Closes the centre of a robot's road wheel against mud and water and gives it a clean face.

- Datum: the flat outer face of the aluminium wheel disc.
- The disc has a 50 mm bore, 10 mm deep. The steel hub's spigot fills it from behind, up to 6 mm below the datum.
- Four M8 wheel screws stand on a 100 mm circle, in spot faces of 16 mm. A key must reach them with the cap in place.
- No load but knocks and the wheel's turning.
- Jets of water, -25 to +60 °C.
- 240 a year.

A cap held by screws would need threads in the disc. This one holds by a press fit: a spigot of 50.04 mm in the 50 mm bore. Cap and disc are both aluminium, so heat and cold leave the fit alone.

The spigot is 5 mm long, which keeps it 1 mm off the hub, and the cap seats on the disc's face.

The rim is 74 mm across. The spot faces begin 42 mm from the axis, so 5 mm stay free beside each wheel screw. The cap stands 12 mm high and tapers to 66 mm, which sheds mud and leaves no edge to catch.

I turn it from bar in two chuckings. A 42 mm hollow from behind leaves 4 mm of roof and of spigot wall, and saves about 50 g. It is painted white with the spigot masked: a coat of 0.05 mm would add 0.1 mm to its diameter, and the press fit has only 0.04 mm.

The model, in FreeCAD:

```python
"""Hub cap."""

import FreeCAD as App
import Part
from FreeCAD import Vector

LEAD_IN = 0.5
TIGHT = 0.04  # goes onto a pressed spigot
DISC_BORE = 50
CAP_D, CAP_TOP_D, CAP_H, CAP_SPIGOT = 74, 66, 12, 5


def half_section(*corners):
    """What a turned piece is revolved from: corners (diameter, z), or (diameter, z, chamfer)."""
    points = [Vector(corner[0] / 2, 0, corner[1]) for corner in corners]
    path = []
    for k, (point, corner) in enumerate(zip(points, corners)):
        neighbours = (points[k - 1], points[(k + 1) % len(points)])
        path += [point + (other - point).normalize() * corner[2] for other in neighbours] if len(corner) == 3 else [point]
    return Part.Face(Part.makePolygon(path + path[:1]))


spigot = DISC_BORE + TIGHT
section = half_section((0, CAP_H), (CAP_TOP_D, CAP_H, 1), (CAP_D, 1), (CAP_D, 0), (spigot, 0), (spigot, -CAP_SPIGOT, LEAD_IN),
                       (DISC_BORE - 8, -CAP_SPIGOT), (DISC_BORE - 8, CAP_H - 4), (0, CAP_H - 4))
cap = section.revolve(Vector(0, 0, 0), Vector(0, 0, 1), 360)

result = cap
Part.show(result)
```
